- Closes a service window in the side wall of an outdoor robot. Behind it are the screws that set the chain tension.
- Datum: window centre on the wall's outer face. The window is 136 mm across.
- Four M4 threads lie behind the wall on a 168 mm circle, at 0, 90, 180 and 270°. They open into the hull, so their screws have a sealing patch.
- A foam ring, 138 mm inside, 152 mm outside and 5 mm thick, is stuck round the window. It seals when squeezed to 3.5 mm.
- Screw heads inside the window stand 8 mm proud of the wall.
- Tyres of 316 mm diameter turn in front of the wall, 192 mm to each side and 118 mm below the datum. Their inner faces are 26 mm off the wall.
- Rain, sun, stones thrown by the wheels.
- 240 a year, over several years.

The tyres overlap the cover, so its height matters most. At 20 mm it leaves 6 mm to the tyre and about 9 mm over the screw heads inside.

It is moulded in ASA, which stands sunlight unpainted. Walls are 2.5 mm, and 2.3 mm round the screw pockets. All recesses open along the draw, with draft, so a two-part tool without slides is enough for this small volume.

The outline is a 186 mm square with 33 mm corners cut off and a 45° bevel round the front. That puts the screws, 84 mm from the centre, inside the rim. Each head sits in a 10 mm pocket on a 3 mm floor that rests on the wall, so tightening doesn't bend the front.

A ring-shaped rib of 72.5 mm radius presses the middle of the foam. It stops 3.5 mm above the wall, which fixes the squeeze however hard the screws are driven. The rib is 1.6 mm thick at its root, thinner than the wall, to limit sink marks.

The part in build123d (millimetres):

```python
"""Side cover."""

import math
from build123d import *

ON_TOP = (Align.CENTER, Align.CENTER, Align.MIN)
HOME = Location()


def tan(degrees):
    return math.tan(math.radians(degrees))


def polar(radius, degrees):
    return radius * math.cos(math.radians(degrees)), radius * math.sin(math.radians(degrees))


def spots(frame, points, z=0):
    return [frame * Pos(x, y, z) for x, y in points]


def within(frames, places):
    return [frame * place for frame in frames for place in places]


def bolt_circle(diameter, count, start):
    return [polar(diameter / 2, start + k * 360 / count) for k in range(count)]


def raised(places, z):
    return within(places, [Pos(0, 0, z)])


CLEAR = {3: 3.4, 4: 4.5, 5: 5.5, 6: 6.6, 8: 9}  # ISO 273 clearance holes
MOULD_WALL = 2.5
DRAFT = 1
FOAM_GAP = 3.5
COVER_W = 186
COVER_CORNER = 33
COVER_H = 20
COVER_LIP = 3
COVER_SEAT = 3
COVER_RIB_R = 72.5
COVER_HOLES = bolt_circle(168, 4, 0)


def outline(points, plane=Plane.XY, radius=0):
    """A sketch through the points, with rounded corners if a radius is given."""
    with BuildSketch(plane) as sketch:
        Polygon(*points, align=None)
        if radius:
            fillet(sketch.vertices(), radius)
    return sketch.sketch


def chamfered(profile):
    """The profile's corners, with those that name a chamfer cut off."""
    points = []
    for before, corner, after in zip(profile[-1:] + profile, profile, profile[1:] + profile[:1]):
        here = Vector(*corner[:2])
        points += [here + (Vector(*p[:2]) - here).normalized() * corner[2] for p in (before, after)] if len(corner) > 2 else [here]
    return [(p.X, p.Y) for p in points]


def turned(profile, mode=Mode.ADD):
    revolve(outline(chamfered(profile), Plane.XZ), Axis.Z, mode=mode)


def rod(diameter, low, high, mode=Mode.ADD):
    with Locations((0, 0, low)):
        Cylinder(diameter / 2, high - low, align=ON_TOP, mode=mode)


def holes(places, diameter, depth=12, above=0):
    with Locations(*places):
        rod(diameter, -depth, above, Mode.SUBTRACT)


def octagon(inset, z):
    with BuildSketch(Plane.XY.offset(z)) as sketch:
        Rectangle(COVER_W - 2 * inset, COVER_W - 2 * inset)
        chamfer(sketch.vertices(), COVER_CORNER - inset * (2 - math.sqrt(2)))
    return sketch.sketch


def cone(places, low, high, bottom_d, top_d, mode=Mode.ADD):
    with Locations(*raised(places, low)):
        Cone(bottom_d / 2, top_d / 2, high - low, align=ON_TOP, mode=mode)


def cover_skin():
    with BuildPart() as skin:
        loft([octagon(0, 0), octagon(COVER_LIP * tan(2 * DRAFT), COVER_LIP), octagon(COVER_H - COVER_LIP, COVER_H)], ruled=True)
        cone(spots(HOME, COVER_HOLES), COVER_SEAT, COVER_H, 10, 10.6, Mode.SUBTRACT)
    return skin.part


inside = COVER_H - MOULD_WALL
with BuildPart() as hollow:
    loft([octagon(MOULD_WALL, 0), octagon(MOULD_WALL + 0.1, 2), octagon(inside + 0.6, inside)], ruled=True)
    cone(spots(HOME, COVER_HOLES), 0, COVER_H, 14.4, 15.2, Mode.SUBTRACT)
    tip, root = 0.5, 0.8  # half widths of the rib that presses the seal
    turned([(COVER_RIB_R - tip, FOAM_GAP), (COVER_RIB_R + tip, FOAM_GAP), (COVER_RIB_R + root, inside), (COVER_RIB_R - root, inside)], Mode.SUBTRACT)
with BuildPart() as cover:
    add(cover_skin())
    add(hollow.part, mode=Mode.SUBTRACT)
    holes(spots(HOME, COVER_HOLES, COVER_SEAT), CLEAR[4], COVER_SEAT)

result = cover.part
```
